The forearm of a robot turns on a hollow reducer, and this part holds that reducer in the 140 mm bore of the elbow housing, against a seat at the bore's rear. The reducer has an 84 mm pilot, 6 mm long, and a 110 mm flange with twelve M4 screws on a 101 mm circle; its 38 mm input shaft runs out to the rear.

Two M5 spacers for the drive motor's plate stand on the rear face, 50 mm from the axis and 150° apart. Six M6 screws with 10 mm heads, on a 122 mm circle, fix the forearm further forward and must be driven from the rear, past this part. It carries 90 N m of roll torque and about 85 N m of bending from forearm and load; 200 are needed a year.

Everything here is concentric or on circles, so the part is a disc turned from 6061-T6 and then drilled. Rim and pilot seat are cut about one axis.

It is 139.9 mm across and 12 mm thick: 7 mm for the reducer's pilot and 5 mm of web behind it. A 60 mm opening lets the input shaft through with room to spare.

Twelve M5 screws on a 127 mm circle hold it to the housing, outside the reducer's flange. At 5 N m each clamps with about 5 kN, while 85 N m of bending adds only 4 × 85 / (12 × 0.127) = 223 N to the worst one. By friction they hold some 570 N m, far above the 90 needed.

The forearm's screws pass through six 11 mm holes, placed midway between those M5 screws, where 10 mm heads just fit. Twelve M4 and two M5 threads run right through for reducer and spacers.

CAD program (build123d, mm):

```python
"""Roll mount. x runs along the reducer's axis to the rear; the front face lies at x = -134, the rear face at x = -122."""

import math
from typing import NamedTuple
from build123d import *

class Holes(NamedTuple):
    """Equal holes along one axis, from the level of their mouth to the end of their full diameter."""

    axis: str
    spots: list
    mouth: float
    end: float
    d: float
    kind: str = "through"  # through, flat (a seat or counterbore), thread (blind), nut (tapped through), pin (reamed, blind), sunk (countersunk for a screw of size d)


def ring(count, circle, start=0, centre=(0, 0)):
    turns = [math.radians(start + 360 * k / count) for k in range(count)]
    return [(centre[0] + circle / 2 * math.cos(a), centre[1] + circle / 2 * math.sin(a)) for a in turns]


def polar(radius, angle, centre=(0, 0)):
    return ring(1, 2 * radius, angle, centre)[0]


PITCH = {3: 0.5, 4: 0.7, 5: 0.8, 6: 1, 8: 1.25, 10: 1.5, 12: 1.75, 16: 2, 32: 1.5}
TAP_DRILL = {3: 2.5, 4: 3.3, 5: 4.2, 6: 5, 8: 6.8, 10: 8.5, 12: 10.2, 16: 14, 32: 30.5}
CLEAR = {3: 3.4, 4: 4.5, 5: 5.5, 6: 6.6, 8: 9, 10: 11, 12: 13.5}
SUNK_HEAD = 2.24
DRILL_POINT = 140
FIT = 0.04
WIDE_FIT = 0.1
WIDE_FROM = 100
LEAD = 0.5  # lead-in chamfer
ROLL_SEAT = -122
ROLL_MOUNT_D = 140
ROLL_MOUNT_T = 12
ROLL_FLANGE = ROLL_SEAT - ROLL_MOUNT_T
ROLL_MOUNT_SPOTS = ring(12, 127)
CONE_SPOTS, KEY_WAY_D = ring(6, 122, 15), 11  # the forearm's screws go in from the rear, through these ways in the roll mount


class Pulley(NamedTuple):
    """A toothed pulley; its teeth begin at 0, and its hub, which is also the belt's flange, lies below."""

    teeth: int
    bore: float
    hub_d: float
    hub_l: float
    width: float
    key: int


ROLL_PULLEY = Pulley(48, 38, 52, 4, 14, 0)
ROLL_MOTOR_WAY = 230
POST_SPOTS = [polar(50, ROLL_MOTOR_WAY + a) for a in (-75, 75)]  # the motor's plate swings about the first
ROLL_PILOT_D = 84
ROLL_PILOT_L = 6
ROLL_CASE_THREADS = Holes("X", ring(12, 101, 15), ROLL_FLANGE, ROLL_SEAT, 4, "nut")
ROLL_MOUNT_HOLES = Holes("X", ROLL_MOUNT_SPOTS, ROLL_FLANGE, ROLL_SEAT, CLEAR[5])
KEY_WAYS = Holes("X", CONE_SPOTS, ROLL_FLANGE, ROLL_SEAT, KEY_WAY_D)
POST_THREADS = Holes("X", POST_SPOTS, ROLL_FLANGE, ROLL_SEAT, 5, "nut")
WAY = {"X": Vector(1, 0, 0), "Y": Vector(0, 1, 0), "Z": Vector(0, 0, 1)}
CUT = Mode.SUBTRACT


def point(axis, spot, level):
    u, v = spot
    return Vector({"X": (level, u, v), "Y": (u, level, v), "Z": (u, v, level)}[axis])


def outline(*corners):
    """A polygon; a third number rounds that corner."""
    turn = sum(a[0] * b[1] - a[1] * b[0] for a, b in zip(corners, corners[1:] + corners[:1]))
    with BuildSketch() as shape:
        Polygon(*[c[:2] for c in (corners if turn > 0 else corners[::-1])], align=None)
        for u, v, radius in [c for c in corners if len(c) == 3]:
            fillet(shape.vertices().sort_by_distance((u, v, 0))[0], radius)
    return shape.sketch


def revolved(axis, corners, spots):
    radial = WAY["Y" if axis == "X" else "X"]
    plane = Plane((0, 0, 0), x_dir=radial, z_dir=radial.cross(WAY[axis]))
    solid = Solid.revolve(plane * outline(*corners).face(), 360, Axis((0, 0, 0), WAY[axis]))
    return [Pos(point(axis, spot, 0)) * solid for spot in spots]


def spun(axis, corners, spots=((0, 0),), mode=Mode.ADD):
    """Revolves (radius, level) corners about the axis through each spot."""
    add(revolved(axis, corners, spots), mode=mode)


def drilled_to(holes):
    """Where the drill's full diameter ends in a blind hole."""
    spare = 3 * PITCH[holes.d] if holes.kind == "thread" else 1
    return holes.end + math.copysign(spare, holes.end - holes.mouth)


def pilot_drill(holes):
    return {"thread": TAP_DRILL.get(holes.d), "nut": TAP_DRILL.get(holes.d), "pin": round(holes.d) - 0.2, "sunk": CLEAR.get(holes.d)}.get(holes.kind, holes.d)


def drill(*patterns, place=Location()):
    tools = []
    for holes in patterns:
        way, r = math.copysign(1, holes.end - holes.mouth), holes.d / 2
        if holes.kind in ("thread", "pin"):
            core, bottom = pilot_drill(holes) / 2, drilled_to(holes)
            tip = bottom + way * core / math.tan(math.radians(DRILL_POINT / 2))
            corners = [(0, holes.mouth), (r, holes.mouth), (r, holes.end), (core, holes.end), (core, bottom), (0, tip)]
        elif holes.kind == "sunk":
            core, head = pilot_drill(holes) / 2, SUNK_HEAD * r
            corners = [(0, holes.mouth), (head, holes.mouth), (core, holes.mouth + way * (head - core)), (core, holes.end), (0, holes.end)]
        else:
            end = holes.end + (0 if holes.kind == "flat" else way * 0.3)
            corners = [(0, holes.mouth), (r, holes.mouth), (r, end), (0, end)]
        tools += revolved(holes.axis, corners, holes.spots)
    add([place * tool for tool in tools], mode=CUT)


def broken(corners, *which, size=LEAD):
    """The same corners, with those whose number is named chamfered."""
    out = []
    for k, here in enumerate(corners):
        toward = lambda other: tuple(round(a + (b - a) * size / math.dist(here, other), 3) for a, b in zip(here, other))
        out += [toward(corners[k - 1]), toward(corners[(k + 1) % len(corners)])] if k in which else [here]
    return out


def pilot(d, play=None):
    """The radius of a spigot for a seat of that diameter."""
    return (d - (play or (WIDE_FIT if d > WIDE_FROM else FIT))) / 2


def turned(axis, corners, *holes):
    with BuildPart() as piece:
        spun(axis, corners)
        if holes:
            drill(*holes)
    return piece.part


def roll_mount_section():
    rim, floor = pilot(ROLL_MOUNT_D), ROLL_FLANGE + ROLL_PILOT_L + 1
    return broken([(rim, ROLL_FLANGE), (rim, ROLL_SEAT), (ROLL_PULLEY.hub_d / 2 + 4, ROLL_SEAT), (ROLL_PULLEY.hub_d / 2 + 4, floor), (ROLL_PILOT_D / 2, floor), (ROLL_PILOT_D / 2, ROLL_FLANGE)], 0, 1, 2, 5)


result = turned('X', roll_mount_section(), ROLL_CASE_THREADS, ROLL_MOUNT_HOLES, POST_THREADS, KEY_WAYS)
```
